- Fastens an ioniser head to the outside of a steel bowl, from inside, and surrounds one of its two high-voltage needles.
- Datum: the bowl's inner wall, hollow with a radius of 161 mm, 2 mm thick, with a 10.3 mm hole.
- The ioniser's M10 thread begins 3.6 mm behind the datum, and is at least 11 mm deep. A soft gasket between head and bowl must be squeezed.
- The needle is 1 mm thick, on the hole's axis; its tip lies 1.6 mm behind the datum. It must not spark to the bowl.
- About 1 L/min of nitrogen must flow past each needle into the bowl.
- Wafers spin nearby: stand in as little as possible, and hold no water.
- Hot nitrogen, deionized water, 82 °C. 400 a year.

Because the part is both screw and insulator, it is PVDF, turned and threaded from rod.

The bore is 3 mm. Round the 1 mm needle that leaves 6.3 mm², so 1 L/min passes it at about 2.7 m/s and keeps spray off the tip. Where the bush passes the steel it is at least 7.8 mm thick, which puts 2.4 mm of plastic or more between bore and wall. The 3 mm long neck under the head takes a washer, and is also the thread's run-out, so the head can seat fully.

The M10 stem is 14 mm long, with about 7.7 mm of full thread in the ioniser.

The head is 17 mm across and only 2 mm high, with a 1 mm bevel that sheds water. A hexagon would stand further in. Instead, two flats, 12 mm apart, are milled in the bevelled half of its height, for a slotted socket. They are open to the side and drain, where two 1.5 mm holes for a pin spanner would hold 3.5 mm³ of water each. They stop 1 mm short of the shoulder, so that its rim stays round and presses on the whole washer.

A bare flat shoulder would meet the hollow wall only at two sides of its rim and gape by up to 0.2 mm between them, so rinse water would creep behind the head and about 0.1 mL would stay round the neck. A silicone washer of 40 Shore A, 17 mm across, 2 mm thick and with an 8 mm hole, therefore goes under the head, and is asked of the gasket's designer; squeezed by a fifth, or 0.4 mm, it closes the gap. The head stands in 1.5 mm further for it. The washer is stretched over the thread, and fitted wet so that the head turns on it easily.

The part in OpenSCAD (millimetres):

```openscad
// Emitter bush. Draws the ioniser onto its gasket, and insulates its needle; a slotted socket turns it.
// z = 0 is the head's shoulder, toward the bowl's wall; z runs out of the bowl, into the ioniser.
// A silicone washer, 17 x 8 x 2, lies between shoulder and wall.

$fn = 96;

M10 = [10, 1.5];
EMITTER_D = 17;
EMITTER_BORE = 3;
EMITTER_NECK = 7.8;
EMITTER_STEM = 14;
SPANNER_FLATS = 12;  // across the head's bevelled half; its rim stays round
THREAD_RELIEF = 3;
HEAD = 2;
EDGE = 1;

// Head, neck and stem, round the needle's bore.
module bush() {
    rotate_extrude()
        polygon([
            [EMITTER_BORE / 2, -HEAD],
            [EMITTER_D / 2 - EDGE, -HEAD],
            [EMITTER_D / 2, -HEAD + EDGE],
            [EMITTER_D / 2, 0],
            [EMITTER_NECK / 2, 0],
            [EMITTER_NECK / 2, THREAD_RELIEF],
            [M10[0] / 2, THREAD_RELIEF],
            [M10[0] / 2, EMITTER_STEM - EDGE],
            [M10[0] / 2 - EDGE, EMITTER_STEM],
            [EMITTER_BORE / 2, EMITTER_STEM]
        ]);
}

difference() {
    bush();
    for (turn = [0, 180])
        rotate(turn)
            translate([-EMITTER_D / 2, SPANNER_FLATS / 2, EDGE - 2 * HEAD])
                cube([EMITTER_D, EMITTER_D, HEAD]);
}
```
